A glass encoder disc, 38 mm across, 1 mm thick and bored 13 mm, has to turn with a motor shaft at up to 4000 rpm, 0.35 mm from a fixed sensor, which comes no nearer to the axis than 11.5 mm. This part carries it. The datum is the rear face of the bearing's inner ring, which is 15 mm inside and 21.4 mm outside. The disc's front face belongs 24.15 mm behind it. The shaft there is 9.99 mm in diameter and ends at 26 mm; it has a flat 0.5 mm deep and 6 mm long, centred at 19.5 mm. From 1 to 14 mm the part runs through a fixed hole of 19 mm. The disc is shifted under a camera until its tracks run true within 0.005 mm, and must then stay put. Yearly need: 6,000.

Of the lengths that set the gap to the sensor, this part adds only one: the hub stands directly on the bearing's ring and its seat for the disc is cut at 24.15 mm, within 0.02 mm. Nothing has to be set by feeler.

An outside diameter of 18 mm clears the fixed hole by 0.5 mm and rests on the inner ring only. The pilot for the disc is 12.7 mm, which leaves 0.15 mm all round to centre the glass before its glue is cured.

Two M3 holes, at right angles and 19.5 mm from the foot, take set screws. The first bears on the shaft's flat and fixes the angle; the second bears on the round. The 4 mm wall holds a 4 mm screw without a head standing out.

Brass C360 turns cleanly and takes small threads well. Bore, pilot and disc face are cut in one chucking, so the disc runs square to the shaft.

The model, in CadQuery:

```python
"""Disc hub."""

import cadquery as cq

EDGE = 0.3
M3 = 3
FLANGE_T = 10
SEAT_H = 2
FRAME_AT, FRAME_L = FLANGE_T + SEAT_H, 124
REAR_BEARING = (15, 35, 11, 3.2)
REAR_BEARING_AT = 134
REAR_SEAT_AT = REAR_BEARING_AT + REAR_BEARING[2]
TAIL_D = 10
TAIL_PLAY = 0.01
FLAT_AT = 164.5
FLAT_DEPTH = 0.5
REAR_AT = FRAME_AT + FRAME_L
REAR_L = 12.5
BASE_AT = REAR_AT + REAR_L
BASE_T = 10.5
POST_H = 15.5
BOARD_AT = BASE_AT + BASE_T + POST_H
SENSOR = (11, 8, 4)
DISC_BORE = 13
DISC_T = 1
DISC_GAP = 0.35
DISC_AT = BOARD_AT - SENSOR[2] - DISC_GAP - DISC_T
DISC_HUB_D, DISC_PILOT_L, DISC_FLOAT = 18, 1.5, 0.15  # the float is room to centre the disc on its tracks
DISC_HUB_L = DISC_AT - REAR_SEAT_AT  # the hub stands on the rear bearing's inner ring, so that its length sets the gap
SET_SCREWS_R = {90: (TAIL_D - TAIL_PLAY) / 2 - FLAT_DEPTH, 0: (TAIL_D - TAIL_PLAY) / 2}  # angle, and where the tip bears: on the flat, on the round


def disc_hub_outline():
    body, pilot, end = DISC_HUB_D / 2, DISC_BORE / 2 - DISC_FLOAT, DISC_HUB_L + DISC_PILOT_L
    return [(pilot - EDGE, end), (pilot, end - EDGE), (pilot, DISC_HUB_L), (body, DISC_HUB_L), (body, EDGE), (body - EDGE, 0)]


bore, end = TAIL_D / 2, DISC_HUB_L + DISC_PILOT_L
hub = (
    cq.Workplane("XZ")
    .polyline([*disc_hub_outline(), (bore + EDGE, 0), (bore, EDGE), (bore, end)])
    .close()
    .revolve(360, (0, 0, 0), (0, 1, 0))
)
for angle in SET_SCREWS_R:
    screw_hole = (
        cq.Workplane("YZ", origin=(0, 0, FLAT_AT - REAR_SEAT_AT))
        .circle(M3 / 2)
        .extrude(DISC_HUB_D)
        .rotate((0, 0, 0), (0, 0, 1), angle)
    )
    hub = hub.cut(screw_hole)

result = hub
```
